The plastic foot of a finger drive is clamped to a glove's shell by two screws from below. Something inside the foot has to take their threads. The datum is the middle of the foot's inner floor.

- Screws: M2.5, 6 mm apart along the foot, 3 mm to each side of the datum.
- They pass 2.7 mm holes in the PC-ABS floor, which is 1.5 mm thick, and reach 2.5 mm above it.
- Room above the floor: a slot 11.2 mm along the foot, 8.2 mm across, 2.1 mm high. The screws' 2.7 mm holes run on through its roof, to 3 mm above the floor. The foot is split lengthwise, so the part can be laid in before it is closed.
- Worst pull on one screw: 200 N, when the finger is forced at its tip.
- The screws are loosened and tightened again when the glove is fitted to another hand. Sweat can creep in.
- Yearly need: 5,000.

Repeated refitting would wear threads cut in the plastic foot, so both threads go into one metal plate trapped between the foot's halves. With two holes in one plate, neither thread can spin.

The plate is 11 × 8 × 2 mm with R 1 corners. At a pitch of 0.45 mm, its 2 mm thickness gives each M2.5 screw 4.4 turns, and the screw still comes 0.5 mm through.

Its area protects the floor. If half the plate, about 38 mm² after the hole, bears the 200 N pull, the plastic sees 200 / 38 = 5.3 MPa.

Stainless 304 resists the sweat. The outline is laser-cut from sheet; the holes are then drilled and tapped in a jig that holds their 6 mm spacing.

The model, in CadQuery:

```python
"""Seat nut."""

import cadquery as cq

KNUCKLE = dict(nut=18, screws=(15, 21), plate=(11, 8, 2))
SEAT_SCREW = 2.5
PLATE_R = 1


def plate_holes(pod):
    return [(x - pod["nut"], 0) for x in pod["screws"]]


size = KNUCKLE["plate"]
holes = plate_holes(KNUCKLE)
d = SEAT_SCREW

result = (
    cq.Workplane("XY")
    .box(*size, centered=(True, True, False))
    .edges("|Z")
    .fillet(PLATE_R)
    .faces(">Z")
    .workplane(origin=(0, 0, size[2]))
    .pushPoints(holes)
    .hole(d)
)
```
